- Covers the power and control boards on the back of a walking exoskeleton, and carries the controls a helper uses.
- Datum: the back plate's front face and middle line; heights run down from the crossbar's middle.
- Back plate: a tray with its rim 18 mm to the rear, 174 mm wide, from 30 to 200 mm down, corner radius 24. Four M3 threads at ±80 mm across, 87 and 143 mm down.
- Battery connector: in the top wall, middle 45 mm to the rear, opening 22 × 12 mm, flange 28 × 18.
- Stop button, right side: 16 mm panel hole, 30 mm head. Power switch, left side: 20 mm hole, snaps into a 2 mm wall.
- Leg plugs leave both sides 115 mm down, and reach 19.5 mm to the rear.
- A beeper inside must be heard.
- The battery above reaches 103 mm to the rear; stay within that.
- Indoor knocks; 20 yearly.

At 20 a year, a box with openings in four walls would need a costly mould with slides. Printed in PA12 powder, it needs none; it is then smoothed and painted.

The walls are 2 mm thick, as the snap-in switch asks. The box is 57 mm deep and ends 75 mm to the rear, inside the battery's depth. Its sides stay upright for 41 mm, to 59 mm, because the connector's flange reaches 54 and the stop button must seat flat too. Beyond that, a 16 mm bevel takes off the edge that would catch on a chair.

Four 12 mm pillars merge with the side walls. Their 6.5 mm wells let short M3 screws clamp a 2.5 mm floor at the rim, so the box comes off from behind. Pillars that end with the upright sides, at 59 mm, leave a gap of up to 7 mm to the bevel's inner face at the wells, through which a dropped screw can slip onto the live boards. So they run on into the bevel, whose inner face closes round them at up to 69 mm, and each well opens only to the outside. The button sits 160 mm down and the switch 40 mm to the rear, both clear of the leg plugs. Five slots of 16 × 2 mm in the bottom wall let the beeper out.

The part in FreeCAD (millimetres):

```python
"""Rear box."""

import FreeCAD as App
import Part
from FreeCAD import Vector

CLEARANCE = {2: 2.4, 2.5: 2.9, 3: 3.4, 4: 4.5, 5: 5.5, 6: 6.6, 8: 9}
COUNTERBORE = {2: 5, 2.5: 5.2, 3: 6.5, 5: 10, 6: 11}

REAR_W = 174
TRAY_Y = (30, 200)
TRAY_H = 18
TRAY_R = 24
TRAY_MID = sum(TRAY_Y) / 2
BOX_H, BOX_BEVEL, BOX_SPOTS = 57, 16, [(x, TRAY_MID + y) for x in (-80, 80) for y in (-28, 28)]
SOUND_SLOTS = (5, 5, 16, 2, 32)  # under the beeper: count, pitch, length, width, z
STOP_BUTTON_AT, SWITCH_AT, INLET_Z = (160, 38), (TRAY_MID, 40), 45  # y, z
CONNECTOR = (22, 12)
WALL = 2
COVER_FLOOR = 2.5
CONNECTOR_H = CONNECTOR[1]


def panel(x0, x1, y0, y1, radius, z=0):
    """A rectangle with round corners, as a wire at height z."""
    def line(xa, ya, xb, yb):
        return Part.makeLine(Vector(xa, ya, z), Vector(xb, yb, z))

    def corner(x, y, start):
        return Part.makeCircle(radius, Vector(x, y, z), Vector(0, 0, 1), start, start + 90)

    r = radius
    return Part.Wire([
        line(x0 + r, y0, x1 - r, y0), corner(x1 - r, y0 + r, 270),
        line(x1, y0 + r, x1, y1 - r), corner(x1 - r, y1 - r, 0),
        line(x1 - r, y1, x0 + r, y1), corner(x0 + r, y1 - r, 90),
        line(x0, y1 - r, x0, y0 + r), corner(x0 + r, y0 + r, 180),
    ])


def slot(length, width, x, y, z):
    """An upright slot in the plane at y, centred on x and z."""
    r = width / 2
    h = length / 2 - r
    a, b = Vector(x - r, y, z - h), Vector(x - r, y, z + h)
    c, d = Vector(x + r, y, z + h), Vector(x + r, y, z - h)
    return Part.Face(Part.Wire([
        Part.makeLine(a, b),
        Part.Arc(b, Vector(x, y, z + h + r), c).toShape(),
        Part.makeLine(c, d),
        Part.Arc(d, Vector(x, y, z - h - r), a).toShape(),
    ]))


def tray_outline(inset, z):
    return panel(inset - REAR_W / 2, REAR_W / 2 - inset, TRAY_Y[0] + inset, TRAY_Y[1] - inset, TRAY_R - inset, z)


def box_body(inset):
    heights = ((TRAY_H, inset), (TRAY_H + BOX_H - BOX_BEVEL - inset / 2, inset), (TRAY_H + BOX_H - inset, BOX_BEVEL + inset / 2))
    return Part.makeLoft([tray_outline(step, z) for z, step in heights], True, True)


def connector_outline(more=0):
    x, y = CONNECTOR[0] / 2 + more, CONNECTOR_H / 2 + more
    return panel(-x, x, INLET_Z - y, INLET_Z + y, 2)


# leaves the screws' pillars standing, right into the bevel
pillars = [Part.makeCylinder(6, BOX_H, Vector(x, y, TRAY_H)) for x, y in BOX_SPOTS]
room = box_body(WALL).cut(pillars)
box = box_body(0).cut(room)

# rear plate
for x, y in BOX_SPOTS:
    box = box.cut(Part.makeCylinder(COUNTERBORE[3] / 2, BOX_H, Vector(x, y, TRAY_H + COVER_FLOOR)))
    box = box.cut(Part.makeCylinder(CLEARANCE[3] / 2, COVER_FLOOR, Vector(x, y, TRAY_H)))

# IEC 60947-5-1 panel hole
box = box.cut(Part.makeCylinder(16.2 / 2, 3 * WALL, Vector(-REAR_W / 2 - WALL, *STOP_BUTTON_AT), Vector(1, 0, 0)))
box = box.cut(Part.makeCylinder(20 / 2, 3 * WALL, Vector(REAR_W / 2 - 2 * WALL, *SWITCH_AT), Vector(1, 0, 0)))

connector = Part.Face(connector_outline(0.1)).extrude(Vector(0, 0, 3 * WALL))
connector.Placement = App.Placement(Vector(0, TRAY_Y[0] + 2 * WALL, 0), App.Rotation(Vector(1, 0, 0), 90))
box = box.cut(connector)

count, pitch, length, width, z = SOUND_SLOTS
for k in range(count):
    opening = slot(length, width, pitch * (k - count // 2), TRAY_Y[1] - 2 * WALL, z)
    box = box.cut(opening.extrude(Vector(0, 3 * WALL, 0)))

result = box.removeSplitter()
Part.show(result)
```
